Two upright posts on each side of a robot's frame must be braced fore and aft, against about 370 N at their top from road shocks. From the foot of the front post's centre line, the rear post stands at y = 330 mm; both are 30 mm wide and 787 mm high, between a floor plate and a deck. An 8 mm slot for M6 nuts runs up each outer face. Hands must reach in through two doorways, both from y = 41 to 167, at heights of 18 to 278 and 312 to 686 mm. Two thin cables for the arm cross at y = 165, 742 and 752 mm up. A cover plate leaves 9 mm outside the posts' faces, screw heads included. The yearly need is 120.

Diagonal struts would cross the doorways, so I brace with a sheet and cut the doorways out of it. Beside them 234 mm of sheet remain; at 2 mm thick the shear is 370 / 468 = 0.8 MPa. The bars across the doorways work much harder, as they pass 370 × 787 / 330 = 882 N from post to post. Even if the top bar took it all where it is only 36 mm high, under the notch, half the doorway's width as lever gives 882 × 63 / 432 = 129 MPa in bending, below the sheet's yield of about 190 MPa. The sheet and its button heads stand about 5 mm off the posts, within the 9 mm allowed.

Five M6 screws go into each post. One pair sits at 295 mm, in the 34 mm bar between the doorways, so that this bar also ties the posts together. Two more pairs hold the top, where a notch 50 mm wide and 64 mm deep lets the arm's cables through.

The panel is 360 × 785 mm and ends 1 mm short of floor and deck, so it never keeps them off the posts. It is aluminium 5052-H32, laser-cut flat with all its holes. Every edge is then deburred on both faces, since hands reach through the doorways and cables through the notch. It has no handed features, so one piece serves both sides.

The part in CadQuery (millimetres):

```python
"""Side panel. Braces two posts fore and aft; flat, with x along the body's y, a window behind each door and a notch for the arm's cables.
The foot of the front post's centre line lies at x = -235, y = 178; y runs up the posts."""

import cadquery as cq

CLEARANCE = {3: 3.4, 4: 4.5, 5: 5.5, 6: 6.6, 8: 9}
BASE_Y = -70
BODY_WALL = 5
TUB_FLOOR = 167
HOOD_FLOOR = 900
DOOR_W = 146
DOOR_LAP = 10
DOORS = {"Lower": dict(foot=186, height=280), "Upper": dict(foot=480, height=394)}
HINGE_Y = -53
HINGE_R = 5
CELL = 30
POST_YS = (-235, 95)
FLOOR_T = 6
DECK_TOP = 985
DECK_T = 20
DECK_CABLE = 50
SIDE_PANEL_T, SIDE_PANEL_SCREWS = 2, (200, 473, 700, 880, 945)


def grid(xs, ys):
    return [(x, y) for x in xs for y in ys]


def block(x0, x1, y0, y1):
    """A block as thick as the panel, between two corners."""
    return cq.Workplane("XY").box(x1 - x0, y1 - y0, SIDE_PANEL_T, centered=False).translate((x0, y0, 0))


def door_opening(foot, height):
    """The window behind a door, as a solid to cut away."""
    y0, y1 = HINGE_Y - HINGE_R - DOOR_W + DOOR_LAP, HINGE_Y - HINGE_R - DOOR_LAP
    z0, z1 = foot + DOOR_LAP, foot + height - DOOR_LAP
    return block(y0, y1, z0, z1).edges("|Z").fillet(8)


FRAME_FOOT = TUB_FLOOR + BODY_WALL + FLOOR_T

(y0, y1), z0, z1 = (POST_YS[0] - CELL / 2, POST_YS[1] + CELL / 2), FRAME_FOOT + 1, DECK_TOP - DECK_T - 1
notch = block(BASE_Y - DECK_CABLE / 2, BASE_Y + DECK_CABLE / 2, HOOD_FLOOR, z1).edges("|Z and <Y").fillet(8)

panel = block(y0, y1, z0, z1).cut(notch).edges("|Z and (<Y or >Y)").fillet(4)

for door in DOORS.values():
    panel = panel.cut(door_opening(**door))

result = (
    panel.faces(">Z")
    .workplane(origin=(0, 0, 0))
    .pushPoints(grid(POST_YS, SIDE_PANEL_SCREWS))
    .hole(CLEARANCE[6])
)
```
